The tool of a cutting head rides up and down on this part; 200 a year. Datum: x from the ball screw's axis, y from the plane the rails are mounted on (forward is negative), z up.

Two miniature guide blocks at x = ±35, z = 108 have their faces at y = -16, each with four M3 threads on a 25 mm square, 4.5 mm deep. The ball nut, 24 mm in diameter, hangs at y = -31 from a flange seated at z = 125, with four M4 screws on a 32 mm circle.

The tool holder's back is at y = -46, with M5 screws at x = ±47.5, z = 65 and 108. On top go a motor bracket (M4 at x = 34, y = -23 and -35) and a sensor flag (M3 at x = -34, y = -25 and x = -40, y = -42).

The screw gives 1,080 N at its peak; the tool's axis is at y = -105. Nothing may stand above z = 125.

The nut has to sit between the rails and behind the tool, so I let it pass through the slide itself. One block of 6061-T6, 106 x 30 x 70 mm, is milled, bored 24.1 mm for the nut and anodised.

The tool is 74 mm in front of the screw. If it meets something at full force, the guides see 1,080 x 0.074 = 80 N m, and a solid block passes that on without a joint.

The guide blocks' threads are only 4.5 mm deep. Counterbores 8 mm deep leave 22 mm under the M3 heads, so 25 mm screws enter by 3 mm and don't bottom. The heads also sink below the front face, where the tool holder lies flat over them. The holder's M5 holes are 12.8 mm deep, and those at z = 108 fit between the counterbores.

The model, in CadQuery:

```python
"""Lift slide."""

import math
import cadquery as cq

SIDES = (1, -1)
MG15_BLOCK_H, MG15_HOLES = 16, (25, 25)  # MGN15 rail with MGN15H block
Z_RAILS_X = 35
Z_BLOCK_Z = 108
SCREW_Y = -31
SLIDE_W, SLIDE_Y, SLIDE_Z = 106, (-46, -MG15_BLOCK_H), (55, 125)
FLAG_T = 2
HOLDER_EAR = 10
C_MOTOR_Z = 151
WASHER_T = 0.8  # M4, ISO 7089
PITCH = {3: 0.5, 4: 0.7, 5: 0.8}
M3_CLEARANCE, M3_HEAD = 3.4, 5.5
SLIDE_GRIP = 22
BALL_NUT_CIRCLE = 32


def tapped(d, length, grip):
    """Depth of a tapped hole that goes three and a half pitches past the screw's tip."""
    return length - grip + 3.5 * PITCH[d]


slide = cq.Workplane(origin=(0, SLIDE_Y[0], SLIDE_Z[0])).box(
    SLIDE_W, SLIDE_Y[1] - SLIDE_Y[0], SLIDE_Z[1] - SLIDE_Z[0], centered=(True, False, False)
)

# ball screw
slide = slide.faces(">Z").workplane(origin=(0, SCREW_Y, 0)).hole(24.1)

# clearance holes for the rail blocks' screws, counterbored from the front
slide = (
    slide.faces("<Y").workplane(origin=(0, 0, 0))
    .pushPoints([
        (s * Z_RAILS_X + i * MG15_HOLES[0] / 2, Z_BLOCK_Z + j * MG15_HOLES[1] / 2)
        for s in SIDES for i in SIDES for j in SIDES
    ])
    .cboreHole(M3_CLEARANCE, M3_HEAD + 1, SLIDE_Y[1] - SLIDE_Y[0] - SLIDE_GRIP)
)

# holder screws
slide = (
    slide.faces("<Y").workplane(origin=(0, 0, 0))
    .pushPoints([(s * 47.5, z) for s in SIDES for z in (65, Z_BLOCK_Z)])
    .hole(5, tapped(5, 20, HOLDER_EAR))
)

# bracket screws
slide = (
    slide.faces(">Z").workplane(origin=(0, 0, 0))
    .pushPoints([(34, y) for y in (-23, -35)])
    .hole(4, tapped(4, 35, C_MOTOR_Z + WASHER_T - SLIDE_Z[1]))
)

# flag screws
slide = (
    slide.faces(">Z").workplane(origin=(0, 0, 0))
    .pushPoints([(-34, -25), (-40, -42)])
    .hole(3, tapped(3, 8, FLAG_T))
)

# ball nut screws
slide = (
    slide.faces(">Z").workplane(origin=(0, SCREW_Y, 0))
    .pushPoints([
        (BALL_NUT_CIRCLE / 2 * math.cos(math.radians(a)), BALL_NUT_CIRCLE / 2 * math.sin(math.radians(a)))
        for a in (30, 150, 210, 330)
    ])
    .hole(4, tapped(4, 16, 8))
)

result = slide
```
